- This wheel turns the input of a hollow reducer in a robot's elbow.
- Datum: the input's 84 mm flange face; plus points away from the reducer. A 56 mm pilot stands 4 mm out of it. The flange can take threads on a 72 mm circle.
- Pinion: 22 teeth, module 1.5, 20°, from 5 to 21 mm. Its axis is 66 mm away.
- A fixed cable tube with a 49 mm collar passes through the middle.
- The room round the wheel is 110 mm across, and its floor lies at 20 mm.
- Torque 12 N m rated, 31 N m peak, at up to 800 rpm.
- Grease-filled. 300 a year.

At 66 mm centres the wheel has 2 × 66 / 1.5 − 22 = 66 teeth. It is 102 mm over the tips, 4 mm clear of the room's wall.

The floor limits the height to 20 mm, and the wheel uses 19. Screw heads cannot stand out of it, so six M5 screws on the 72 mm circle are sunk 10.5 mm deep. Under each head 8.5 mm of steel remains.

Thirteen millimetres carry teeth, all within the pinion's width. The 6 mm next to the reducer is a plain hub of 86 mm. The pinion's tips come to 48 mm from the axis, so its end passes the hub with 5 mm to spare.

Peak force on the teeth is only 31 / 0.0495 = 626 N. The wheel is still case-hardened 16MnCr5 and ground, for wear against a pinion that turns three times as fast. Its 56 mm bore centres on the pilot and clears the cable tube's collar.

The model, in build123d:

```python
"""Elbow wheel, about the z axis. The reducer's flange face lies at z = 44 and the brief's plus points to -z, so its 20 mm is z = 24 here."""

import math
from dataclasses import dataclass
from build123d import *

def polar(radius, angle, centre=(0, 0)):
    return centre[0] + radius * math.cos(math.radians(angle)), centre[1] + radius * math.sin(math.radians(angle))


def ring(diameter, count, start=0.0, centre=(0, 0)):
    return [polar(diameter / 2, start + 360 * k / count, centre) for k in range(count)]


def oblong(x0, x1, y0, y1, radius=0):
    return [(x1, y0, radius), (x1, y1, radius), (x0, y1, radius), (x0, y0, radius)]


@dataclass
class Level:
    """A level z of a plane, and the way (+1 or -1 along its normal) that the face looks."""
    plane: Plane
    z: float
    way: int = 1

    def at(self, x=0.0, y=0.0, out=0.0):
        return self.plane.location * Pos(x, y, self.z + self.way * out) * Rot(0, 90 - 90 * self.way, 0)

    def lower(self, depth):
        return Level(self.plane, self.z - self.way * depth, self.way)


@dataclass
class Screws:
    """A set of screws. seat: what the heads bear on; grip: from there to the thread; sink: depth of the counterbore."""
    size: int
    length: int
    grip: float
    seat: Level
    points: list
    sink: float = 0
    kind: str = "Cap screw"
    run_out: float = 0  # tapped so much deeper, where holes break through
    way: float = 0  # drilled so deep, where the hole is a way for grease
    spot: float = 0  # spot-faced so wide, where only a thicker cutter is long enough

    @property
    def pitch(self):
        return 1.5 if self.kind == "Plug" else PITCH[self.size]

    @property
    def core(self):
        return self.size - (self.pitch if self.kind != "Dowel" else 0.1 if self.size <= 13 else 0.25)

    @property
    def thread_depth(self):
        return self.length - self.grip + self.run_out + (0.5 if self.kind == "Dowel" else 2 * self.pitch)

    @property
    def drill_depth(self):
        return self.way or self.thread_depth + (0.6 if self.kind == "Dowel" else 2 * self.pitch)


@dataclass
class Round:
    """A turned piece. outside, inside: z, diameter, z, diameter ... z; grooves: (z, width, diameter); edge: chamfer; lead: a longer one at the far end;
    tips: a longer one at both ends of the largest diameter, where teeth slide into mesh."""
    outside: tuple
    inside: tuple = ()
    edge: float = 0.5
    grooves: tuple = ()
    teeth: "Bevel" = None
    lead: float = 0
    tips: float = 0

    def section(self):
        """Corners (radius, z) of the half section; a bevel gear's blank has its tip cone at the low end."""
        def corners(row):
            return [(row[k] / 2, row[k + side]) for k in range(1, len(row), 2) for side in (-1, 1)]

        points = corners(self.outside) + corners(self.inside or (self.outside[0], 0, self.outside[-1]))[::-1]
        section = []
        for k, (r, z) in enumerate(points):
            back, on = (Vector(*points[(k + side) % len(points)]) - Vector(r, z) for side in (-1, 1))
            if self.teeth and k in (0, len(points) - 1):
                section.append((r, self.teeth.tip_level(r)))
            elif r > 0 and on.cross(back).Z > 0:
                edge = self.tips if self.tips and 2 * r == max(self.outside[1::2]) else self.edge
                size = self.lead if self.lead and k == len(self.outside) - 2 else min(edge, 0.4 * back.length, 0.4 * on.length)
                section += [(r + way.X * size / way.length, z + way.Y * size / way.length) for way in (back, on)]
            else:
                section.append((r, z))
        return section


def involute(angle):
    return math.tan(angle) - angle


XY = Plane.XY
YZ = Plane.YZ
PITCH = {3: 0.5, 4: 0.7, 5: 0.8, 6: 1.0, 8: 1.25, 10: 1.5, 12: 1.75, 16: 2.0, 20: 2.5}
CLEARANCE = {3: 3.4, 4: 4.5, 5: 5.5, 6: 6.6, 8: 9, 10: 11, 12: 13.5, 16: 18}
HEAD = {3: 5.5, 4: 7, 5: 8.5, 6: 10, 8: 13, 10: 16, 12: 18, 16: 24}  # ISO 4762
SHOULDER_AT = (-265, 420)
ARM_LENGTH = 760
FOREARM_OFFSET = 175
EAR_AT, ELBOW_AT = (0, ARM_LENGTH), (-FOREARM_OFFSET, 0)
SHOULDER_AXIS, EAR_AXIS, ELBOW_AXIS = (YZ.location * Pos(at) for at in (SHOULDER_AT, EAR_AT, ELBOW_AT))
PRESSURE = math.radians(20)
MODULE, MOTOR_BACKLASH, WRIST_BACKLASH = 1.5, 0.15, 0.08
ELBOW_TEETH = (22, 66)
WRIST_TEETH = (20, 50)
ELBOW_WHEEL_SCREWS = Screws(5, 16, 8.5, Level(YZ, 35.5, -1), ring(72, 6, 0, ELBOW_AT), 10.5)
ELBOW_WHEEL = Round((25, MODULE * (ELBOW_TEETH[1] + 2), 38, 86, 44), (25, 56, 44))


def outline(corners, grow=0.0):
    """A face on XY through corners (x, y) or (x, y, radius), grown all round."""
    points = [Vector(*c[:2]) for c in corners]
    if sum(a.cross(b).Z for a, b in zip(points, points[1:] + points[:1])) < 0:
        return outline(corners[::-1], grow)
    ends = []
    for k, point in enumerate(points):
        into, away = (point - points[k - 1]).normalized(), (points[(k + 1) % len(points)] - point).normalized()
        turn = math.atan2(into.cross(away).Z, into.dot(away))
        outward = (into + away).normalized().cross(Vector(0, 0, 1))
        point += outward * (grow / math.cos(turn / 2))
        radius = max(corners[k][2] + math.copysign(1, turn) * grow, 2) if corners[k][2:] and corners[k][2] else 0
        run, sag = radius * abs(math.tan(turn / 2)), math.copysign(radius * (1 / math.cos(turn / 2) - 1), turn)
        ends.append((point - into * run, point - outward * sag, point + away * run))
    with BuildSketch() as sketch:
        with BuildLine():
            for k, (start, middle, end) in enumerate(ends):
                Line(ends[k - 1][2], start)
                if (end - start).length > 1e-6:
                    ThreePointArc(start, middle, end)
        make_face()
    return sketch.face()


def disc(radius, centre=(0, 0)):
    with BuildSketch() as sketch:
        with Locations(centre):
            Circle(radius)
    return sketch.face()


def prism(sketch, plane, start, end, taper=0, mode=Mode.ADD):
    """Extrudes a sketch from one level of a plane to another."""
    face = plane.offset(start) * sketch
    return extrude(face if end > start else -face, abs(end - start), taper=taper, mode=mode)


def spin(corners, place=Location(), mode=Mode.ADD):
    """Revolves a half section (radius, z) about the z axis of a place."""
    return revolve(place * (Plane.XZ * outline(corners)), Axis(place), mode=mode)


def holes(places, corners):
    tool = Solid.revolve(Plane.XZ * outline(corners), 360, Axis.Z)
    add([place * tool for place in places], mode=Mode.SUBTRACT)


def seats(screws, frame=Location()):
    """Where the heads sit, seen from a piece that is placed at frame in its link."""
    return [frame.inverse() * screws.seat.at(*point) for point in screws.points]


def spot_face(screws):
    return screws.spot or {"Eye bolt": 36, "Standoff": 14, "Long tie post": 14, "Plug": screws.size + 7, "Set screw": 2 * screws.size + 2}.get(screws.kind) or HEAD[screws.size] + 1


def clearance_holes(screws, frame=Location()):
    r = (screws.size if screws.kind == "Dowel" else CLEARANCE[screws.size]) / 2
    above = [(r, 0), (spot_face(screws) / 2, 0), (spot_face(screws) / 2, screws.sink), (0, screws.sink)] if screws.sink else [(r, 0), (0, 0)]
    holes(seats(screws, frame), [(0, -screws.grip), (r, -screws.grip), *([(r, 8), (0, 8)] if screws.kind == "Dowel" else above)])


def tapped_holes(screws, frame=Location()):
    r, core, top = screws.size / 2, screws.core / 2, -screws.grip
    spot = [(0, screws.sink), (spot_face(screws) / 2, screws.sink), (spot_face(screws) / 2, 0)] if screws.sink and not screws.grip else [(0, top)]
    thread, drill = top - screws.thread_depth, top - screws.drill_depth
    holes(seats(screws, frame), [*spot, (r, top), (r, thread), (core, thread), (core, drill), (0, drill - core * math.tan(math.radians(31 if screws.way else 20)))])


def involute_outline(count, module, pressure, thickness, root, tip):
    """Teeth of that thickness on the pitch circle, between two radii; one stands on +x."""
    pitch = module * count / 2
    base = pitch * math.cos(pressure)
    low = max(base, root)

    def half(radius):
        return math.degrees(thickness / 2 / pitch + involute(pressure) - involute(math.acos(min(1, base / radius))))

    edges = []
    for at in (360 * k / count for k in range(count)):
        for side in (-1, 1):
            edges.append(Edge.make_three_point_arc(*(polar(r, at + side * half(r)) for r in (low, 0.6 * low + 0.4 * tip, tip))))
            if low > root:
                edges.append(Edge.make_line(*(polar(r, at + side * half(low)) for r in (root, low))))
        edges.append(Edge.make_line(polar(tip, at - half(tip)), polar(tip, at + half(tip))))
        edges.append(Edge.make_line(polar(root, at + half(low)), polar(root, at + 360 / count - half(low))))
    return Face(Wire(edges))


def backlash(count):
    return WRIST_BACKLASH if count in WRIST_TEETH else MOTOR_BACKLASH


def spur_teeth(count, start, end):
    pitch = MODULE * count / 2
    teeth = involute_outline(count, MODULE, PRESSURE, (math.pi * MODULE - backlash(count)) / 2, pitch - 1.25 * MODULE, pitch + MODULE + 0.1)
    prism(disc(pitch + 2 * MODULE).cut(teeth).face(), XY, start, end, mode=Mode.SUBTRACT)


def turned(shape):
    with BuildPart() as piece:
        spin(shape.section())
        for z, width, diameter in shape.grooves:
            spin(oblong(diameter / 2, diameter / 2 + 2, z, z + width), mode=Mode.SUBTRACT)
    return piece.part


def drilled(shape, through=(), tapped=(), frame=Location()):
    with BuildPart() as piece:
        add(turned(shape))
        for screws in through:
            clearance_holes(screws, frame)
        for screws in tapped:
            tapped_holes(screws, frame)
    return piece.part


def tooth_span(shape):
    """From and to of a gear blank's largest diameter."""
    k = 2 * shape.outside[1::2].index(max(shape.outside[1::2]))
    return shape.outside[k], shape.outside[k + 2]


shape = ELBOW_WHEEL
count = ELBOW_TEETH[1]
screws = ELBOW_WHEEL_SCREWS
frame = ELBOW_AXIS

with BuildPart() as wheel:
    add(drilled(shape, [screws], frame=frame))
    spur_teeth(count, *tooth_span(shape))

result = wheel.part
```
